For spur gears the differential of a hobbing machine must stand still, and for helical gears it must turn with a train of change gears; a collar on its 29.94 mm input shaft is set by hand to one state or the other. It slides on an 8 mm key in a gap of 15.1 mm between a fixed plate with two 6.2 mm holes and a gear sleeve's flange with six, all on a 52 mm circle, and carries two 6 x 18 mm grooved pins, at right angles to the key, that must enter one side while clear of the other. Coupled through gears that halve the speed, it passes up to 44 N m; it works in oil mist and has to stay where it is set. Sixty collars are made a year, one for each machine.

The collar's thickness makes the two states safe. At 10 mm, the 18 mm pins stand out 4 mm on each face, and the 15.1 mm gap leaves 5.1 mm of travel. The pins are therefore fully in on one side and about 1 mm clear on the other. A 12 mm collar would move only 3.1 mm, and its pins, standing out 3 mm, would clear the holes by just 0.1 mm.

Two pins at 26 mm radius share the torque: 44,000 / (2 x 26) = 850 N each, or 30 MPa in shear. The 66 mm outside leaves 4 mm of metal beyond the pin holes.

A tapped M6 hole runs in from the rim, opposite the keyway, so a set screw fixes the collar in either place. It lies mid-thickness, with 2 mm of wall on each side.

C45 is turned, broached, drilled and tapped. The pin holes are drilled to 6 mm and need no reaming, as the raised edges of the pins' grooves grip in a plain drilled hole.

CAD program (CadQuery, mm):

```python
"""Lock collar. Set back, its pins stand in the feed box and hold the differential still for spur gears. Set forward, they couple it to the helix gears."""

import cadquery as cq

SLIP = 0.02
RUN = 0.06
FEED_BORE = 30
LOCK_D = 66
LOCK_PINS = 52
KEY_SIZES = [(65, (20, 12, 7.5, 4.9, 36)), (44, (14, 9, 5.5, 3.8, 45)), (38, (12, 8, 5, 3.3, 36)), (30, (10, 8, 5, 3.3, 25)), (22, (8, 7, 4, 3.3, 22))]

LOCK_SCREW = ((RUN - FEED_BORE) / 2, 0, 5)


def key_section(d):
    """DIN 6885: width, height, depth in the shaft, depth in the hub, and the length used here."""
    return next(row for over, row in KEY_SIZES if d > over)


def keyed_bore(d, length):
    width, _, _, depth, _ = key_section(d)
    keyway = cq.Workplane("XY").box(d / 2 + depth, width + SLIP, length, centered=(False, True, False))
    return cq.Workplane("XY").circle(d / 2).extrude(length).union(keyway)


collar = (
    cq.Workplane("XY")
    .circle(LOCK_D / 2)
    .extrude(10)
    .faces("<Z or >Z")
    .edges()
    .chamfer(0.5)
    .cut(keyed_bore(FEED_BORE, 10))
)

pin_holes = (
    cq.Workplane("XY")
    .pushPoints([(0, LOCK_PINS / 2), (0, -LOCK_PINS / 2)])
    .circle(6 / 2)
    .extrude(10)
)
collar = collar.cut(pin_holes)

screw_hole = cq.Workplane("YZ", origin=LOCK_SCREW).workplane(offset=2).circle(6 / 2).extrude(-22)
collar = collar.cut(screw_hole)

result = collar
```
